The last wheel of a motor gearbox drives a camshaft through a one-way clutch that sits in its middle. The clutch is 47 mm in outside diameter and 14 wide, has a keyway for a 3 x 3 mm key that stands 1.5 mm in its rim, and must be held endways from both sides. The driving pinion has 12 teeth of module 1.25, shifted outward by 0.3 module, on an axis 47.5 mm away. Another gear passes 7 mm beyond one face of the clutch and overlaps the middle of this wheel. Torque is 10 N m in use and 40 at stall, at 15 rpm for a few seconds per charge. It is greased once. Build rate: 4,000 a year.

The centre distance fixes the teeth: 2 x 47.5 / 1.25 - 12 = 64. They are shifted inward by 0.3 module, as much as the pinion's are outward.

At stall the tooth force is 40 / 0.04 = 1,000 N. On a 14 mm face, with a form factor of 0.42, that bends the teeth with about 136 MPa, which C45 carries. Acetal would not.

The clutch fills the full 14 mm, so its circlips need room outside the teeth. A 58 mm hub therefore stands 6 mm proud on both sides, 1 mm short of the passing gear. Each end has a 1.85 mm groove of 49.5 mm diameter, with 4.15 mm of metal beyond it.

The key sees 40 / 0.0235 = 1,700 N, or 41 MPa in shear. Its keyway is broached through.

Hollow bar saves boring out the middle. The blank is turned, bored and grooved, then hobbed on its bore so that teeth and clutch run true.

CAD program (CadQuery, mm):

```python
"""Output wheel. The freewheel is keyed into its hub, between two circlips."""

from math import acos, cos, degrees, pi, radians, sin, tan
import cadquery as cq

SIDES = (-1, 1)
PINION_TEETH, GEAR_SHIFT, BACKLASH, PRESSURE_ANGLE = 12, 0.3, 0.06, 20
STAGES = [(0.8, 60), (1, 60), (1, 60), (1.25, 64)]  # module, and the wheel's teeth
CLUTCH_D = 47
CLUTCH_W = 14
HUB_D = 58
HUB_PROUD = 6
WHEEL_KEY = (3, 3)
KEY_BITE = 1.5
KEY_PLAY = 0.1
GROOVE_PLAY = 0.1  # of the circlips, DIN 472


def polar(centre, radius, angle):
    return centre[0] + radius * cos(radians(angle)), centre[1] + radius * sin(radians(angle))


ORIGIN = (0, 0)


def tip_circle(module, teeth):
    """Pinions are shifted outward, and wheels as far inward."""
    return module * (teeth + 2 + 2 * GEAR_SHIFT * (1 if teeth == PINION_TEETH else -1))


def gear(module, teeth):
    """Involute teeth with round roots; the first stands on x."""
    pitch, tip, slope = module * teeth / 2, tip_circle(module, teeth) / 2, radians(PRESSURE_ANGLE)
    thickness = pi * module / 2 + 2 * (tip - module - pitch) * tan(slope) - BACKLASH

    def flank(side, turn):
        rolls = {radius: acos(min(1, pitch * cos(slope) / radius)) for radius in (tip - 2.1 * module, tip - module, tip)}
        return [polar(ORIGIN, radius, turn + side * degrees(thickness / 2 / pitch + tan(slope) - slope - tan(roll) + roll))
                for radius, roll in rolls.items()]

    profile = cq.Workplane("XY").moveTo(*flank(-1, 0)[0])
    for turn, following in [(360 * k / teeth, 360 * (k + 1) / teeth) for k in range(teeth)]:
        rising, falling = flank(-1, turn), flank(1, turn)
        profile = (
            profile.threePointArc(rising[1], rising[2])
            .threePointArc(polar(ORIGIN, tip, turn), falling[2])
            .threePointArc(falling[1], falling[0])
            .threePointArc(polar(ORIGIN, tip - 2.25 * module, (turn + following) / 2), flank(-1, following)[0])
        )
    return profile.close()


INTERNAL_CIRCLIP_T = 1.75  # ring thickness
INTERNAL_CIRCLIP_GROOVE = 49.5  # groove diameter

hub_end = cq.Workplane("XY", origin=(0, 0, -HUB_PROUD))
hub_length = CLUTCH_W + 2 * HUB_PROUD
key_wide, key_high = WHEEL_KEY
keyway_depth = key_high + KEY_PLAY

wheel = (
    gear(*STAGES[3]).extrude(CLUTCH_W)
    .union(hub_end.circle(HUB_D / 2).extrude(hub_length))
    .cut(hub_end.circle(CLUTCH_D / 2).extrude(hub_length))
    .cut(
        hub_end.moveTo(CLUTCH_D / 2 - KEY_BITE + keyway_depth / 2, 0)
        .rect(keyway_depth, key_wide)
        .extrude(hub_length)
    )
)
for face, way in zip((0, CLUTCH_W), SIDES):
    wheel = wheel.cut(
        cq.Workplane("XY", origin=(0, 0, face))
        .circle(INTERNAL_CIRCLIP_GROOVE / 2)
        .extrude(way * (INTERNAL_CIRCLIP_T + GROOVE_PLAY))
    )

result = wheel
```
